A camera tilts on an anodised aluminium drum whose rear journal, 23.96 mm across and 9 mm long, turns in an aluminium cheek 8 mm thick. This part is the bearing between them. The cheek has a 27 mm bore, and its inner face is flat out to a radius of 17 mm. The drum's end face stands 1 mm in front of that face and must have 0.05 mm of end play. The bearing carries up to 120 N across the axis, while the drum swings slowly through 135 degrees by hand or by gear. Grease is allowed; dust is likely. Play across should be about 0.04 mm. Make 1,000 a year.

Slow swinging under 120 N calls for a plain bearing: over 24 × 8 mm the pressure is only 0.6 MPa. The bush is turned from phosphor bronze, which runs well on an anodised journal with grease.

It is pressed into the cheek, so its outside is 27.06 mm for the 27 mm bore. Pressing closes the bore by about 0.04 mm, so it is turned to 24.04 mm and ends at 24.00, which gives the wanted play.

A 32 mm flange, 0.95 mm thick, fills the gap to the drum's face except for the 0.05 mm of end play, and keeps the two aluminium faces apart. The sleeve is 7.5 mm long and ends inside the cheek. Chamfers lead the bush into the cheek and the journal into the bush.

The part in FreeCAD (millimetres):

```python
"""Pivot bush."""

import FreeCAD as App
import Part
from FreeCAD import Vector

EDGE = 0.4
END_PLAY = 0.05
CRADLE_REAR = 31
REAR_CHEEK_Y = 23
PIVOT_D = 24
PIVOT_BUSH_D = 27
PIVOT_FLANGE_D = 32
DRUM_HALF = 22

PIVOT_TIGHT, PIVOT_BORE_D = 0.06, PIVOT_D + 0.04  # pressing closes the bush's bore by 0.04

flange, length, d = REAR_CHEEK_Y - DRUM_HALF - END_PLAY, CRADLE_REAR - REAR_CHEEK_Y - 0.5, PIVOT_BUSH_D + PIVOT_TIGHT

profile = Part.makePolygon([
    Vector(PIVOT_BORE_D / 2 + EDGE, 0, -flange),
    Vector(PIVOT_FLANGE_D / 2, 0, -flange),
    Vector(PIVOT_FLANGE_D / 2, 0, 0),
    Vector(d / 2, 0, 0),
    Vector(d / 2, 0, length - EDGE),
    Vector(d / 2 - EDGE, 0, length),
    Vector(PIVOT_BORE_D / 2, 0, length),
    Vector(PIVOT_BORE_D / 2, 0, -flange + EDGE),
    Vector(PIVOT_BORE_D / 2 + EDGE, 0, -flange),
])

result = Part.Face(profile).revolve(Vector(0, 0, 0), Vector(0, 0, 1), 360)
Part.show(result)
```
